- Holds five steel arc plates apart behind the contacts of a breaker pole, as a set that can be loaded by hand.
- Datum: the case pocket's floor, centre line and the end nearest the fixed contact.
- Pocket: 20.6 mm long, 17.5 mm wide, 7.9 mm deep. Case ledges close its front except for a 12.2 mm wide opening.
- Plates: 1 mm thick, standing across the pocket, the first centred 3.1 mm from the end, the others at 2.6 mm pitch. Each is 12.4 mm wide at the rear, with ears 14.4 mm wide from 1.6 mm above the floor to the front.
- The arc enters from the fixed contact's end and from the front. Gas leaves through a 9 mm wide duct in the floor.
- Exposure: arcs of a 22 kA fault, hot gas and pressure. Plates must stay insulated from each other.
- Needed: 200,000 a year.

Five loose plates can't be kept upright while a case is closed over them, so the liner takes them first and goes in as one piece.

It is a U in plan. The open end faces the fixed contact, and the closed end joins the two sides. There is no floor, so gas passes between the plates straight into the duct.

BMC is a thermoset: it insulates and doesn't melt when the arc touches it. It is compression moulded, with the plate grooves open to the front so that the tool needs no slides.

Outside it is 17.2 mm wide for the 17.5 mm pocket. The sides are 2.2 mm thick. Each groove is 1.28 mm wide at its mouth for a 1 mm plate and about 0.9 mm deep, which leaves some 1.2 mm of wall behind it. The grooves stop 1.5 mm above the underside, where the plates' ears come to rest. The case ledges then hold plates and liner down together.

CAD program (OpenSCAD, mm):

```openscad
// Chute liner. Holds the arc plates apart in its grooves; it stands on the side that opens to the duct.
// The pocket's floor is at z = 2.9, its end nearest the fixed contact at x = -23.1 and its centre line at y = 0; z points to the front.

$fn = 96;

DRAFT = 0.6;
ROOM = 8.75;
STOP_X = -2.5;
CHUTE_X = [-22.5, STOP_X - 0.2];
CHUTE_Y = [3, 10.7];
LINER = 2.2;
PLATE = 1;
PLATE_HALF = 7.2;
PLATE_EAR = 4.5;
PLATES = [for (i = [0:4]) -20 + 2.6 * i];

eps = 0.01;
slope = tan(DRAFT);

// A block with corners of radius r at its x1 side and sharp ones at x0.
// Its sides move out by lean per mm of height; over lengthens it at both ends.
module block(x0, x1, half, r, h, lean, over = 0) {
    low = r - lean * over;
    high = r + lean * (h + over);
    hull()
        for (y = [-1, 1] * (half - r)) {
            translate([x1 - r, y, -over])
                cylinder(h = h + 2 * over, r1 = low, r2 = high);
            translate([x0 + r, y, -over])
                rotate(45)
                    cylinder(h = h + 2 * over, r1 = low * sqrt(2), r2 = high * sqrt(2), $fn = 4);
        }
}

// A U section: the outer face of its web, the end of its legs and half its outer width.
module channel(web, end, half, thick, r, h) {
    difference() {
        block(end, web, half, r + thick, h, -slope);
        block(end - 1, web - thick, half - thick, r, h, slope, eps);
    }
}

// The groove of one plate, narrowing toward its floor.
module groove() {
    size = [PLATE + 0.28, 2 * PLATE_HALF + 0.28];
    depth = CHUTE_Y[1] - PLATE_EAR;
    floor_size = size - [1, 1] * 2 * depth * slope;
    top_size = size + [1, 1] * 2 * eps * slope;
    translate([0, 0, PLATE_EAR])
        linear_extrude(height = depth + eps,
                       scale = [top_size[0] / floor_size[0], top_size[1] / floor_size[1]])
            square(floor_size, center = true);
}

module liner() {
    difference() {
        translate([0, 0, CHUTE_Y[0]])
            channel(CHUTE_X[1], CHUTE_X[0], ROOM - 0.15, LINER, 0.5, CHUTE_Y[1] - CHUTE_Y[0]);
        for (x = PLATES)
            translate([x, 0, 0])
                groove();
    }
}

liner();
```
